Removable back of a control cabinet that stands round a robot's column.

- Datum: the column's axis, and the deck's top (z = 0).
- Column: 214 square, its corners rounded to a radius of 20, rising through the cabinet's roof.
- Frame: rear posts end at x = 186, with fastener heads 1 mm proud; 440 wide outside, 400 between the top rails. M5 screws at y = ±210, z = 73, 423 and 773.
- The fixed roof, at z = 831.5, ends at the column's middle. The panel closes the rest, and must come off backward with the column standing.
- Carries a 16-pole socket at y = 110, z = 503 (body 68 x 30, M4 screws 55 above and below); an air regulator with M4 screws at y = 80 and 140, z = 263, its hose at y = 110, z = 233; an M22 mains gland at y = −120, z = 73; and an earth point.
- 100 a year; dusty hall.

The column blocks any one-piece roof, so the joint runs through its middle, and this panel brings its half of the roof along. One piece of 2 mm DC01, laser cut and folded once, is both back wall and roof flap. It pulls off backward after six screws.

The wall is 440 mm wide and covers the posts. The flap is 399 mm wide, to drop between the rails, and 188.5 mm deep, which leaves a 1 mm joint to the fixed roof. Its notch clears the column by 2 mm.

The wall's lower edge ends at z = 1, clear of the deck. The 5.5 mm screw holes give only 0.25 mm of play up or down, so with the edge right on the deck the screws wouldn't start where a post's threads sit lower than that, and the edge would scrape the deck's paint as the panel is pulled off.

Socket and regulator are fitted from outside, where nobody can hold a nut behind. Four 5.4 mm holes take self-clinching M4 nuts, since 2 mm of sheet is too thin for a thread. The socket's window is 72 x 34 mm. The gland has a 22.3 mm hole, the hose 12 mm, and the earth stud 5 mm.

The part in build123d (millimetres):

```python
"""Rear panel. Here z = 0 is the floor, and the deck's top lies at z = 127."""

import functools
import math
from collections import namedtuple
from types import SimpleNamespace as Sizes
from build123d import *

PIPE = 9.728  # R 1/8 and Rc 1/8, ISO 7-1: a taper thread, which seals on its flanks
FOOT_H = 4
BEAM = (150, 120, 6)
DECK_T = 3
BEAM_TOP = FOOT_H + BEAM[1]
DECK_Z = BEAM_TOP + DECK_T
COLUMN, COLUMN_T, COLUMN_R = 214, 8, 12
CAB_X1 = 186
CAB_Y = 220
CAB_TOP = 960
RAIL = 20
SKIN_T = 2
CAB_IN = CAB_Y - RAIL
PANEL_HOLE = 22.3
RIVET_NUT = Sizes(thread=5, d=7, length=11, head=(10, 1), neck=(5.6, 5.5))  # as set; for the door's pivots and the rear panel
HOOD_DROP = 1.5
EARTH = Sizes(plate=(-300, 540), deck=(-185, -120), hood=(-450, 0), door=(-120, 480), side=(-200, 820), rear=(-120, 300), conveyor=(900, 545))
PLUG_AT, REGULATOR_AT, INLET_AT = (110, 630), (110, 345), (-120, 200)  # (y, z) on the rear panel
PITCH = {3: 0.5, 4: 0.7, 5: 0.8, 6: 1, 8: 1.25, PIPE: 0.907, 10: 1.5, 12: 1, 16: 1.5, 18: 1, 19: 1, 20: 1.5, 22: 1, 25: 1.5, 32: 1.5}
CLEAR = {3: 3.4, 4: 4.5, 5: 5.5, 6: 6.6, 8: 9, 10: 11, 12: 13.5}
CLINCH = {4: (5.4, 7.9, 2), 5: (6.4, 8.7, 2), 6: (8.7, 11, 4)}  # self-clinching nuts: hole, body, height
STUD = (5, 12)  # self-clinching earth stud: thread and hole, length
FLIP = Rot(180, 0, 0)
Bore = namedtuple("Bore", "place d depth tap sink ream well pitch", defaults=(0, 0, 0, 0, 0))  # place: z points out of the work; tap: length of the thread; well: depth of the cone's mouth


def frame(origin, z, x=None):
    return Location(Plane(origin=origin, z_dir=z, x_dir=x) if x else Plane(origin=origin, z_dir=z))


def clear(m, wall, places):
    return [Bore(p, CLEAR[m], wall) for p in places]


def nut_holes(m, wall, places):
    return [Bore(p, CLINCH[m][0], wall) for p in places]


def stud_hole(wall, place):
    return [Bore(place, STUD[0], wall)]


def section(*corners):
    """Half section for a revolve about z, from corners (radius, z); a third number chamfers the corner."""
    points = []
    for k, corner in enumerate(corners):
        here = Vector(corner[0], 0, corner[1])
        if len(corner) < 3:
            points.append(here)
            continue
        for other in (corners[k - 1], corners[(k + 1) % len(corners)]):
            points.append(here + (Vector(other[0], 0, other[1]) - here).normalized() * corner[2])
    return Face(Wire.make_polygon(points))


def outline(corners, plane=Plane.XY):
    """A flat shape from corners (x, y); a third number rounds the corner."""
    edges, ends = [], []
    for k, corner in enumerate(corners):
        here = Vector(*corner[:2])
        a, b = ((Vector(*o[:2]) - here).normalized() for o in (corners[k - 1], corners[(k + 1) % len(corners)]))
        r, half = corner[2] if len(corner) > 2 else 0, math.radians(a.get_angle(b)) / 2
        ends.append((here + a * (r / math.tan(half)), here + b * (r / math.tan(half))))
        if r:
            edges.append(Edge.make_three_point_arc(ends[-1][0], here + (a + b).normalized() * (r / math.sin(half) - r), ends[-1][1]))
    edges += [Edge.make_line(p[1], q[0]) for p, q in zip(ends, ends[1:] + ends[:1]) if (p[1] - q[0]).length > 1e-6]
    return Face(Wire(edges)).moved(Location(plane))


def rectangle(x0, x1, y0, y1, r=0, plane=Plane.XY):
    return outline([(x0, y0, r), (x1, y0, r), (x1, y1, r), (x0, y1, r)], plane)


def bent(path, t, plane, r=None):
    """Section of folded sheet: path runs along one face, the metal lies to its left; r is the inside radius."""
    r, points = r or t, [Vector(*p) for p in path]
    ways = [(b - a).normalized() for a, b in zip(points, points[1:])]
    lefts = [Vector(-w.Y, w.X) for w in ways]
    near, far = [path[0]], [tuple(points[0] + lefts[0] * t)[:2]]
    for k, here in enumerate(points[1:-1]):
        turns_left = ways[k].cross(ways[k + 1]).Z > 0
        inner = here + (lefts[k] + lefts[k + 1]) * (t / (1 + lefts[k].dot(lefts[k + 1])))
        near.append((here.X, here.Y, r + t if turns_left else r))
        far.append((inner.X, inner.Y, r if turns_left else r + t))
    return outline([*near, path[-1], tuple(points[-1] + lefts[-1] * t)[:2], *far[::-1]], plane)


def block(x0, x1, y0, y1, z0, z1, r=0, mode=Mode.ADD):
    extrude(rectangle(x0, x1, y0, y1, r, Plane.XY.offset(z0)), z1 - z0, dir=(0, 0, 1), mode=mode)


def window(face, way, depth):
    extrude(face, depth, dir=way, both=True, mode=Mode.SUBTRACT)


def tap_drill(thread, pitch=0):
    return round(thread - (pitch or PITCH[thread]) + 0.001, 1)


@functools.cache
def hole_shape(d, depth, tap, sink, well):
    """Threads stand at the major diameter; a blind one has its core hole below it."""
    mouth = [(sink / 2 + 0.5, 0.5), (d / 2, (d - sink) / 2)] if sink else [(d / 2, 0.5)]
    if well:
        mouth = [(sink / 2, 0.5), (sink / 2, -well), (d / 2, (d - sink) / 2 - well)]
    core = tap_drill(d) / 2 if 0 < tap < depth else 0
    foot = [(d / 2, -tap), (core, -tap), (core, -depth), (0, -depth - 0.6 * core)] if core else [(d / 2, -depth), (0, -depth)]
    return Solid.revolve(section((0, 0.5), *mouth, *foot), 360, Axis.Z)


def drill(holes):
    add([hole_shape(h.d, h.depth, h.tap, h.sink, h.well).moved(h.place) for h in holes], mode=Mode.SUBTRACT)


REAR_SCREWS_Z = (200, 550, 900)
HOOD_Z = CAB_TOP - HOOD_DROP


def column_cutout():
    block(-COLUMN / 2 - 2, COLUMN / 2 + 2, -COLUMN / 2 - 2, COLUMN / 2 + 2, HOOD_Z - 5, HOOD_Z + 1, COLUMN_R + COLUMN_T + 2, Mode.SUBTRACT)


REAR_X = CAB_X1 + RIVET_NUT.head[1] + SKIN_T
REAR_Z = DECK_Z + 1  # the wall ends clear of the deck, so that its screws find their threads


def rear_place(y, z):
    return frame((REAR_X, y, z), (1, 0, 0), (0, 0, 1))


def rear_screws():
    return [rear_place(s * (CAB_Y - RAIL / 2), z) for z in REAR_SCREWS_Z for s in (-1, 1)]


def plug_screws(z):
    return [Pos(dx, 0, z) for dx in (-55, 55)]


def regulator_screws(z):
    return [Pos(45, dy, z) for dy in (-30, 30)]


def rear_nuts():
    return [rear_place(*PLUG_AT) * p for p in plug_screws(0)] + [rear_place(*REGULATOR_AT) * p for p in regulator_screws(0)]


REAR_STUD = rear_place(*EARTH.rear) * Pos(0, 0, -SKIN_T) * FLIP

with BuildPart() as panel:
    extrude(bent([(REAR_X, REAR_Z), (REAR_X, HOOD_Z), (0.5, HOOD_Z)], SKIN_T, Plane.XZ), CAB_IN - 0.5, both=True)
    block(REAR_X - SKIN_T, REAR_X, -CAB_Y, CAB_Y, REAR_Z, HOOD_Z - 4 * SKIN_T)
    column_cutout()
    window(rectangle(-36, 36, -17, 17, 3, Plane(rear_place(*PLUG_AT))), (1, 0, 0), SKIN_T + 1)
    drill(clear(5, SKIN_T, rear_screws()) + nut_holes(4, SKIN_T, rear_nuts()) + stud_hole(SKIN_T, REAR_STUD)
          + [Bore(rear_place(*INLET_AT), PANEL_HOLE, SKIN_T), Bore(rear_place(*REGULATOR_AT) * Pos(15, 0, 0), 12, SKIN_T)])

result = panel.part
```
